Spatter falls into the front of a welding turntable's cradle unless something covers it. Measure from the table's axis at deck level, x right, y rearward, z up. The cradle's side walls, x 203 to 215 on both sides, have tops at z 20 from y −176 back to −105, then slope at 22° to the deck at y −55; each has an M4 thread in its top at y −146. In front, the cover should meet a panel face at y −178 and a bulge that runs from (±157, −178) to (±100, −226), with upper edges at z 20. Two things stand up through it: a brush holder 96 mm wide from y −198 to −158, whose brushes' leads go down behind it, and a gear guard from (±48, −137) to (±154, −108) and straight back. The table turns at z 53, with nuts hanging under it. Make 400 a year.

A flat sheet with two bent tails covers the opening. It is 2 mm DC01, laser cut, which shrugs off hot spatter and needs no tooling.

The sheet lies on the side walls at z 20, so its top is at 22 and leaves 31 mm under the table for the nuts. Its front edge follows panel and bulge, so nothing overhangs to catch a sleeve.

The cut-out behind follows the brush holder and the gear guard with 2 mm of play at their sides. Between the two, 21 mm stay open for the brushes' leads; the table is solid above that gap, so spatter can't drop straight in. What remains is a front strip and an arm along each side, 59 mm wide. Each arm is bent down by 22° at y −105 and ends just above the deck, so dirt can't drop in beside the wall.

Two M4 screws hold it.

CAD program (CadQuery, mm):

```python
"""Hood. Its origin lies on the table's axis, 74 below the deck."""

from math import cos, radians, sin, tan
import cadquery as cq

CLEAR = {3: 3.4, 4: 4.5, 5: 5.5, 6: 6.6, 8: 9, 10: 11, 12: 13.5}
CRADLE_HALF, SIDE_T = 215, 12
CRADLE_FRONT = -176
DECK_TOP = 74
HOOD_Z, HOOD_BACK, RAMP = 94, -105, 22
RAMP_FOOT = HOOD_BACK + (HOOD_Z - DECK_TOP) / tan(radians(RAMP))
SHEET_T, SHEET_R = 2, 2
EDGE_X = CRADLE_HALF - SIDE_T / 2
HOOD_SCREW_Y = -146
PANEL_Y = CRADLE_FRONT - SHEET_T
GUARD_Y = -226
GUARD_FLAT = 100
GUARD_ANGLE = 40
GUARD_ROOT = GUARD_FLAT + (PANEL_Y - GUARD_Y) / tan(radians(GUARD_ANGLE))
GEAR_GUARD_X = 154
GEAR_GUARD_FRONT = -137
GEAR_GUARD_CORNER = -108
TABLE_T = 14.7
TABLE_TOP = 142
TABLE_UNDER = TABLE_TOP - TABLE_T
HOLDER_W = 96
HOLDER_STEP = (-198, 92)

HOOD_SCREWS = [(way * EDGE_X, HOOD_SCREW_Y) for way in (-1, 1)]

# The bent sheet, flat over the deck and ramped down at the back
ramp_end = RAMP_FOOT - 2
ramp_z = HOOD_Z - (ramp_end - HOOD_BACK) * tan(radians(RAMP))
bend_y = HOOD_BACK + SHEET_T * tan(radians(RAMP / 2))
sheet = (
    cq.Workplane("YZ", origin=(-CRADLE_HALF, 0, 0))
    .polyline([
        (GUARD_Y, HOOD_Z),
        (HOOD_BACK, HOOD_Z),
        (ramp_end, ramp_z),
        (ramp_end + SHEET_T * sin(radians(RAMP)), ramp_z + SHEET_T * cos(radians(RAMP))),
        (bend_y, HOOD_Z + SHEET_T),
        (GUARD_Y, HOOD_Z + SHEET_T),
    ])
    .close()
    .extrude(2 * CRADLE_HALF)
    .edges(cq.selectors.NearestToPointSelector((0, HOOD_BACK, HOOD_Z)))
    .fillet(SHEET_R)
    .edges(cq.selectors.NearestToPointSelector((0, bend_y, HOOD_Z + SHEET_T)))
    .fillet(SHEET_R + SHEET_T)
)

# The outline seen from above, with the window for the gear guard and the holder
side, window = GEAR_GUARD_X + 2, HOLDER_W / 2 + 2
window_front = HOLDER_STEP[0] - 2
half = [
    (GUARD_FLAT, GUARD_Y),
    (GUARD_ROOT, PANEL_Y),
    (CRADLE_HALF, PANEL_Y),
    (CRADLE_HALF, 0),
    (side, 0),
    (side, GEAR_GUARD_CORNER - 3),
    (window, GEAR_GUARD_FRONT - 3),
    (window, window_front),
]
plan = (
    cq.Workplane("XY")
    .polyline(half + [(-x, y) for x, y in half[::-1]])
    .close()
    .extrude(TABLE_UNDER)
    .edges(cq.selectors.BoxSelector(
        (-side - 1, GEAR_GUARD_FRONT - 4, 1), (side + 1, GEAR_GUARD_CORNER - 2, TABLE_UNDER - 1)
    ))
    .fillet(5)
    .edges("|Z")
    .edges(cq.selectors.BoxSelector(
        (-window - 1, window_front - 1, 1), (window + 1, window_front + 1, TABLE_UNDER - 1)
    ))
    .fillet(2)
)

result = (
    sheet.intersect(plan)
    .faces(">Z")
    .workplane(origin=(0, 0, 0))
    .pushPoints(HOOD_SCREWS)
    .hole(CLEAR[4])
)
```
